In a robot joint's brake, a toothed disc is squeezed between two friction linings and slips when somebody pushes the arm hard. Each lining, 26 mm outside and 14.3 mm inside, is bonded to a carrier that has to turn with the motor shaft but slide along it; this is that carrier, at 36,000 a year. The shaft is 13.96 mm across with two flats 13.2 mm apart, and a spring presses the stack with up to 85 N. One carrier of each pair rests only on a 15 mm shoulder of the shaft, and each must pass up to 0.35 N m. The joint is short, so every tenth of a millimetre in the stack counts.

The part is a thin disc with a keyed hole: 26 mm across to back the whole lining, and only 0.5 mm thick to keep the stack short.

Its hole follows the shaft, round at 14.1 mm with two flats 13.3 mm apart. That leaves 0.1 mm to slide. The flats meet the shaft near their ends, about 2.2 mm from the middle, so 0.35 N m gives 0.35 / 0.0044 = 80 N on each edge. Soft steel only 0.5 mm thick would soon be dented there.

The lower disc has another reason to be hard. Its shoulder supports just a narrow ring round the hole while the lining loads the whole face, so it bends like a small disc spring and must come back flat.

I therefore stamp it from spring steel strip that is bought already hardened. Hardening afterwards would warp such a thin disc. Tumbling takes off the burrs before the lining is bonded on.

The model, in FreeCAD:

```python
"""Clutch washer. Keyed on the shaft's two flats, so that only its lining slips."""

import FreeCAD as App
import Part
from FreeCAD import Vector

BRAKE_SEAT = 14
BRAKE_FLAT = 6.6
CLUTCH_WASHER = 0.5
CLUTCH_OUTSIDE = 26
CLUTCH_PLAY = 0.1

washer = Part.makeCylinder(CLUTCH_OUTSIDE / 2, CLUTCH_WASHER)

across_flats = 2 * BRAKE_FLAT + CLUTCH_PLAY
bore = Part.makeCylinder((BRAKE_SEAT + CLUTCH_PLAY) / 2, CLUTCH_WASHER)
flats = Part.makeBox(across_flats, CLUTCH_OUTSIDE, CLUTCH_WASHER,
                     Vector(-across_flats / 2, -CLUTCH_OUTSIDE / 2, 0))
washer = washer.cut(bore.common(flats))

result = washer
Part.show(result)
```
